A drone's front arm folds about this pin, which also holds the hinge's sprung stack together; 200,000 are needed a year. Heights count up from the underside of the arm's barrel: the barrel's floor and a cam turn on the pin in 3.55 mm bores, at 0 to 1.5 mm and about 10 to 12.6 mm, and a fixed flange 1.2 mm thick with a 2.55 mm hole lies on top, its underside at 12.75 mm. Below, the plastic frame's face lies at -0.25 mm and has a conical seat 7.55 mm across at its mouth, narrowing 8 degrees per side down to -2.35 mm; the spring pulls the pin with up to 107 N, a hard landing adds about 45 N sideways at each bore, and the greased joint must not rust outdoors.

The spring tries to push barrel and flange apart, so the pin needs a head at each end, and the second can only be formed once the stack is on. That calls for a ductile metal: 304 stainless, cold-headed from wire, which suits 200,000 small pins a year with little waste.

The lower head is a cone, 7.6 mm across and 2.25 mm high, that fits the frame's seat. It supports the pin sideways, and its flat top carries the barrel. The 3.5 mm shank leaves 0.05 mm of play in the bores. With 45 N acting 1.9 mm from the middle of the head, it bends at about 20 MPa.

At 12.75 mm the shank steps down to a 2.5 mm neck. The flange rests on this shoulder, so riveting can't squeeze the stack. The neck carries 107 N over 4.9 mm², or 22 MPa, and is riveted to a head 3.8 mm across and 0.6 mm high.

The model, in FreeCAD:

```python
"""Hinge pin. A shoulder rivet: its neck is spun over the flange, and its head sits in the frame and carries the barrel against the spring.

Drawn as riveted: before that, the neck is straight and about 2.6 mm long. The barrel's underside, height 0 in the brief, lies at z = -8.55.
"""

import math
import FreeCAD as App
import Part
from FreeCAD import Vector

ROOT_FLOOR = -8.55
SHELF = -8.8
HINGE_PIN = 3.5
HINGE_FLANGE_Z = 4.2
HINGE_FLANGE = 1.2
BARREL_FOOT = ROOT_FLOOR
COLLAR_D = 7.6
COLLAR_TAPER = 8
COLLAR_DEPTH = 2
RIVET_NECK, RIVET_HEAD = 2.5, (3.8, 0.6)
PIN_TOP, PIN_TIP = HINGE_FLANGE_Z + HINGE_FLANGE, SHELF - COLLAR_DEPTH
HINGE_PIN_PROFILE = [(0, PIN_TIP), (COLLAR_D / 2 - (BARREL_FOOT - PIN_TIP) * math.tan(math.radians(COLLAR_TAPER)), PIN_TIP), (COLLAR_D / 2, BARREL_FOOT),
                     (HINGE_PIN / 2, BARREL_FOOT), (HINGE_PIN / 2, HINGE_FLANGE_Z), (RIVET_NECK / 2, HINGE_FLANGE_Z)]

head, high = RIVET_HEAD
profile = HINGE_PIN_PROFILE + [(RIVET_NECK / 2, PIN_TOP), (head / 2, PIN_TOP), (head / 2, PIN_TOP + high), (0, PIN_TOP + high)]
points = [Vector(x, 0, z) for x, z in profile]
pin = Part.Face(Part.makePolygon(points + points[:1])).revolve(Vector(0, 0, 0), Vector(0, 0, 1), 360)

result = pin
Part.show(result)
```
